Stop the side frame of a stacking cabinet from swaying front to back. Its two uprights of 20 mm square tube are centred 100 and 578 mm behind the cabinet's front edge. They run from 1.5 to 518.8 mm above its underside, and their inner faces lie 498 mm from the cabinet's middle.

Insulation fills the space inward of 486 mm. A cross channel takes up the lowest 30 mm just ahead of the rear upright. On the right, two tubes up to 17.5 mm across pass through about 152 mm behind the front edge, 131 and 166 mm up.

Two loaded cabinets above weigh 3,000 N. At 10 degrees of tilt they push with 3,000 x sin 10° = 520 N, or 260 N on each side frame, either way. It is dry, at up to about 60 °C. Two for each cabinet make 1,200 a year.

An open rectangle of thin tube sways easily, and one diagonal turns it into triangles. A flat bar is enough, laid against the uprights' inner faces. I saw it from 20 x 3 mm S235, 663 mm long, with square ends.

It runs from 505 mm up on the front upright to 45 mm up on the rear one. That keeps it above the channel and well clear of the tubes. Its ends land fully on the uprights' 20 mm faces, for welding.

The 260 N push puts 260 x 663 / 478 = 361 N along the bar, or 6 MPa on 60 mm². When the push reverses, the bar is squeezed and could buckle. With both ends held rigidly by their welds that takes about 850 N (4π²EI/L², I = 45 mm⁴). How rigid the welds are is still to be tested.

It leaves 9 mm to the insulation, and is powder-coated with the frame.

The part in CadQuery (millimetres):

```python
"""Brace, drawn standing upright and not as it slopes in the cabinet; z = 0 is its end on the front upright."""

from math import dist
import cadquery as cq

UPRIGHTS = [(s * 508, y) for s in (-1, 1) for y in (100, 578)]  # they carry the cabinets above
BRACE, BRACE_ENDS = (20, 3), [(UPRIGHTS[0][1], 505), (UPRIGHTS[1][1], 45)]

BRACE_L = round(dist(*BRACE_ENDS))

result = cq.Workplane("XY").box(*BRACE[::-1], BRACE_L, centered=(True, True, False))
```
